- Leads the two prongs of a charging dock through a robotic mower's nose to its contacts.
- Datum: ground under mid-axle; y to the rear, mm.
- Prongs: 6 thick, at x = ±29, z = 152, pointing rearward. They may arrive 40 off line sideways.
- Contacts: 36 wide, centred at x = ±29, faces at y = −363. They don't move with this part, which floats 10 with the mower's body.
- Body: 3 thick, sloping back from the nose, with an oval opening 188 × 36 centred at z = 156.
- Fixing points on the body: bosses facing down at (±78, −366), feet at z = 166, with 3.4 holes.
- Load: the mower's push while docking, at walking pace or less.
- Wet, with grass and grit; 20,000 needed each year.

The prongs must end on the contacts, so I size the throat first. It is an oval 88 × 26 mm at y = −377. At the prongs' height that lets them lie about 5 mm off line, and the contacts reach 18 mm each way. With the body pushed 10 mm aside as well, 5 + 10 + 3 mm for half a prong just makes the contact's 18 mm. A throat 108 mm wide would leave the prongs 13 mm: a prong could then lie 23 mm off line and its near side 20 mm, and miss its contact by about 2 mm. Landing with the body pushed aside is to be tested. The mouth matches the body's opening, which accepts an error of about 54 mm.

The body slopes back there, so only some 19 mm of depth remain for closing in by 50 mm. That is a blunt slope, and a prong slides along it only with friction under 0.38. The 108 mm throat would close in by 40 mm and allow 0.47, but the prongs could miss. PP is slippery and tough, which is why I choose it. Docking at the full error is to be tested, with grit on the slope.

The wall is 2.2 mm thick, and its front edge follows the inside of the body with a 0.4 mm gap. Two tabs lie under the bosses. Their screw slots are open to the rear, so they form in the direction in which the mould opens along the funnel, and no slides are needed.

The model, in CadQuery:

```python
"""Charging funnel."""

import math
import cadquery as cq

WALL = 3
CLEAR = 4.6
GRID, BACK_FROM = 40, -460
BACK = [
    (97, 94, 84, 69, 50, 27, 1, -27),
    (159, 156, 147, 132, 112, 88, 62, 34),
    (198, 196, 188, 174, 155, 132, 108, 82),
    (217, 215, 210, 199, 182, 162, 141, 117),
    (227, 226, 221, 212, 199, 182, 163, 140),
    (236, 235, 231, 223, 211, 196, 177, 154),
    (245, 244, 240, 232, 222, 207, 188, 163),
    (253, 252, 248, 241, 230, 215, 194, 167),
    (259, 258, 254, 247, 237, 220, 198, 169),
    (262, 261, 258, 252, 241, 224, 201, 170),
    (264, 263, 261, 255, 244, 227, 202, 171),
    (264, 263, 261, 256, 245, 228, 203, 171),
    (263, 262, 260, 255, 244, 227, 202, 170),
    (260, 259, 257, 252, 241, 223, 198, 166),
    (254, 253, 251, 246, 235, 217, 194, 165),
    (246, 245, 243, 238, 227, 211, 190, 164),
    (236, 235, 233, 228, 217, 202, 184, 160),
    (224, 223, 221, 216, 206, 192, 175, 152),
    (211, 210, 208, 203, 193, 179, 162, 138),
    (197, 196, 194, 188, 178, 163, 141, 113),
    (181, 180, 178, 172, 162, 148, 127, 100)]
NOSE_Z = 156
NOSE_WIDE = 94
NOSE_HIGH = 18
THROAT_Y, THROAT_WIDE, THROAT_HIGH = -377, 44, 13  # the funnel's inner end: y, half width, half height
FUNNEL_SCREWS = [(78, -366, 166)]


def both(points):
    """Each point and its mirror image on the mower's right."""
    return [(side * x, *rest) for x, *rest in points for side in ((1, -1) if x else (1,))]


def blend(values, t):
    """The cubic B-spline over evenly spaced control values, at index t."""
    i = min(max(math.floor(t), 1), len(values) - 3)
    f = t - i
    weights = ((1 - f) ** 3, 3 * f ** 3 - 6 * f * f + 4, -3 * f ** 3 + 3 * f * f + 3 * f + 1, f ** 3)
    return sum(w * v for w, v in zip(weights, values[i - 1:i + 3])) / 6


def ruled(*wires):
    return cq.Solid.makeLoft(list(wires), True)


def back_z(x, y):
    return blend([blend(row[:0:-1] + row, len(row) - 1 + x / GRID) for row in BACK], (y - BACK_FROM) / GRID)


def below(height, x, y, depth):
    """Height of the surface that lies depth under another."""
    along_x, along_y = height(x + 0.5, y) - height(x - 0.5, y), height(x, y + 0.5) - height(x, y - 0.5)
    return height(x, y) - depth * math.hypot(1, along_x, along_y)


def back(depth):
    """All that lies depth or more under the outer surface of the mower's body, whose control heights are in BACK."""
    grid = [[cq.Vector(x, y, below(back_z, x, y, depth)) for x in range(-280, 281, 20)] for y in range(-460, 321, 20)]
    return cq.Solid.extrudeLinear(cq.Face.makeSplineApprox(grid, tol=0.03, minDeg=3, maxDeg=3), cq.Vector(0, 0, -260))


def oval(y, wide, high):
    return cq.Workplane("XZ", origin=(0, y, NOSE_Z)).ellipse(wide, high).val()


def funnel_cone(wall, past):
    return ruled(oval(-440 - past, NOSE_WIDE + 1.6 + wall, NOSE_HIGH + 1.6 + wall), oval(-399 + wall * 0.7, NOSE_WIDE + 0.5 + wall, NOSE_HIGH + 0.5 + wall),
                 oval(THROAT_Y - 3 + wall * 0.7, THROAT_WIDE + 0.2 + wall, THROAT_HIGH + 0.2 + wall), oval(THROAT_Y + past, THROAT_WIDE + wall, THROAT_HIGH + wall))


funnel = cq.Workplane(obj=funnel_cone(2.2, 0))
for x, y, z in both(FUNNEL_SCREWS):
    tab = (
        cq.Workplane("XZ", origin=(x, y - 34, z - WALL / 2))
        .rect(20, 3.7)
        .workplane(offset=-42)
        .rect(17, 2.8)
        .loft()
    )
    slot = (
        cq.Workplane("XY", origin=(x, y + 8, z - WALL / 2))
        .slot2D(16 + CLEAR, CLEAR, 90)
        .extrude(WALL, both=True)
    )
    funnel = funnel.union(tab).cut(slot)

funnel = funnel.cut(cq.Workplane(obj=funnel_cone(0, 2)))
funnel = funnel.intersect(cq.Workplane(obj=back(WALL + 0.4)))

result = funnel
```
